- Closes the underside of a robot's base, so that wires and coiled air tubes inside can't hang out or get caught when the base is set down.
- The base has a round recess, 149 mm across and 5 mm deep, measured up from the face that stands on the kiosk's mounting plate. Nothing may reach below that face.
- Inside the recess is a flat land from 128 mm outward, with six M3 threads, 6 mm deep, evenly spaced on a 137 mm circle.
- Load: a thumb, about 50 N, while the base is handled. None once it is bolted down.
- Dry, under the counter.
- It comes off for service.
- Yearly need: 400.

A flat disc does this job, and a laser cuts it with no tooling. I take 5052 sheet, which needs no paint in a dry place, and tumble it to take off the burr.

The disc is 148 mm across, 0.5 mm free all round in its recess. Six 3.4 mm holes on the 137 mm circle give the M3 screws 0.2 mm of play each way.

Thickness is the one real choice. The recess is 5 mm deep and an M3 button head takes 1.65 mm, so anything under about 3.3 mm fits. At 1.5 mm, 50 N in the middle of the 128 mm opening bends the lid by about 0.5 mm, which is harmless. The heads then end 1.85 mm above the mounting face. An M3 × 6 screw still has 4.5 mm in its thread.

The model, in FreeCAD:

```python
"""Base lid. z = 0 is its lower face, on which the screw heads bear from below, 3.5 mm above the base's mounting face; z points up into the base."""

from math import cos, radians, sin

import FreeCAD as App
import Part
from FreeCAD import Vector

CLEAR = {2: 2.4, 3: 3.4, 4: 4.5, 5: 5.5, 6: 6.6, 8: 9}
BASE_LID_R = 74
BASE_LID = 1.5
BASE_LID_HOLES_R = 68.5
BASE_LID_ANGLES = range(0, 360, 60)


def polar(r, angle, z=0):
    return Vector(r * cos(radians(angle)), r * sin(radians(angle)), z)


outer = BASE_LID_R
thick = BASE_LID
hole = CLEAR[3]
holes_r = BASE_LID_HOLES_R
angles = BASE_LID_ANGLES

lid = Part.makeCylinder(outer, thick)
holes = [Part.makeCylinder(hole / 2, thick + 2, polar(holes_r, a, -1)) for a in angles]

result = lid.cut(holes)
Part.show(result)
```
